A hotel robot's lower door slides upright on a rail at each side. This part joins the door to one rail, and the same part must serve left and right. Datum: the plane of the carriages' tops, midway between the two carriages; "out" is away from the robot's middle, "forward" toward the door.

- Two carriages, 200 apart in height, each with four M3 threads on 20 x 20.
- A toothed rack, 10 wide, lies on the same plane, 24 forward, with M3 threads at heights 0 and ±113. It pushes with 36 N.
- The door's screw bosses end 45 forward, 7 inward, at heights 0 and ±125, for 2.9 mm tapping screws from behind. The moulded door varies by 0.8 each way in width.
- About 39 forward it passes a slit, free from 1.4 inward to 3.2 outward.
- Travel 280 at 100 mm/s. 4,000 a year.

Everything but the door lies on one plane, so a flat web with a single bend does it: 1.5 mm 5052 sheet, laser cut, bent and anodised black. In the slit the web fills 0 to 1.5 mm outward. That leaves 1.4 mm to one wall and 1.7 mm to the end of the free room.

The web takes eight screws for the carriages and three for the rack. A push on the door loads it edgewise, where thin sheet is stiff. At the front a flange turns inward and meets the door's bosses 45 mm forward.

Its three screw slots are 3.2 mm wide and open at the flange's edge. They allow the 0.8 mm by which a door may be too wide or too narrow, so the carriers can be set to the span of the carriages before the door is screwed tight. This is done on a gauge, off the robot: once the door hangs on its rails, the slit's inner wall stands 4 mm behind the flange and no driver reaches the screws.

The part is 264 mm high and the same above and below its middle, so turned upside down it fits the other side.

The part in OpenSCAD (millimetres):

```openscad
/* Lower carrier. */

$fn = 96;
eps = 0.01;

DOOR_SEAT_Y = 194;
LOWER_BOSS_X = 182;
DOOR_FLOAT = 0.8;
LOWER_BOSS_ZS = [-125, 0, 125];
CLEAR_3 = 3.4;
FRAME_X = 166;
DOOR_POST_Y = -163;
LOWER_SEAT = [10, 14];  // the rail's place on the post
CARRIAGE_H = 13;
CARRIAGE_HOLES = [20, 20];
CARRIAGE_ZS = [-100, 100];
CARRIER_T = 1.5;
CARRIER_END = 7;
RACK_SCREWS = [-113, 0, 113];
PINION_OUT = 10;
SLOT_L = 10;  // between the centres of its ends
SLOT_D = 3.2;

// The four corners of a hole pattern.
function grid(dx, dy, at = [0, 0]) =
    [for (i = [-1, 1], j = [-1, 1]) [at[0] + i * dx / 2, at[1] + j * dy / 2]];

function arc(c, r, from, to, n = $fn / 4) =
    [for (i = [0 : n]) let (a = from + (to - from) * i / n) c + r * [cos(a), sin(a)]];

CARRIAGE_SCREWS = [for (z = CARRIAGE_ZS) each grid(CARRIAGE_HOLES[0], CARRIAGE_HOLES[1], [0, z])];
LOWER_CARRIAGE = [FRAME_X + LOWER_SEAT[0] + CARRIAGE_H, DOOR_POST_Y + LOWER_SEAT[1]];
LOWER_RACK_Y = DOOR_POST_Y - PINION_OUT;

// Positions from the carriage
rack_y = LOWER_RACK_Y - LOWER_CARRIAGE[1];
rear_y = max(rack_y, CARRIAGE_HOLES[1] / 2) + 5;
seat_y = -DOOR_SEAT_Y - LOWER_CARRIAGE[1];
tip_x = LOWER_BOSS_X - 3.5 - LOWER_CARRIAGE[0];
slot_x = LOWER_BOSS_X - (5 - DOOR_FLOAT) - LOWER_CARRIAGE[0];
height = 2 * (LOWER_BOSS_ZS[2] + CARRIER_END);

// Sheet of thickness t from the web's rear edge to the tip of the flange, with an inside radius of t.
module bent(t, width) {
    c = [-t, seat_y + 2 * t];
    linear_extrude(width, center = true)
        polygon(concat(
            [[tip_x, seat_y]],
            arc(c, 2 * t, 270, 360),
            [[t, rear_y], [0, rear_y]],
            arc(c, t, 360, 270),
            [[tip_x, seat_y + t]]
        ));
}

module web_holes() {
    web = concat(CARRIAGE_SCREWS, [for (z = RACK_SCREWS) [rack_y, z]]);
    for (p = web)
        translate([-eps, p[0], p[1]])
            rotate([0, 90, 0])
                cylinder(d = CLEAR_3, h = CARRIER_T + 2 * eps);
}

module door_slots() {
    for (z = LOWER_BOSS_ZS)
        hull()
            for (i = [-1, 1])
                translate([slot_x + i * SLOT_L / 2, seat_y + CARRIER_T + eps, z])
                    rotate([90, 0, 0])
                        cylinder(d = SLOT_D, h = CARRIER_T + 2 * eps);
}

difference() {
    bent(CARRIER_T, height);
    web_holes();
    door_slots();  // open slots: the carriers are set to the span of the carriages before they are screwed tight
}
```
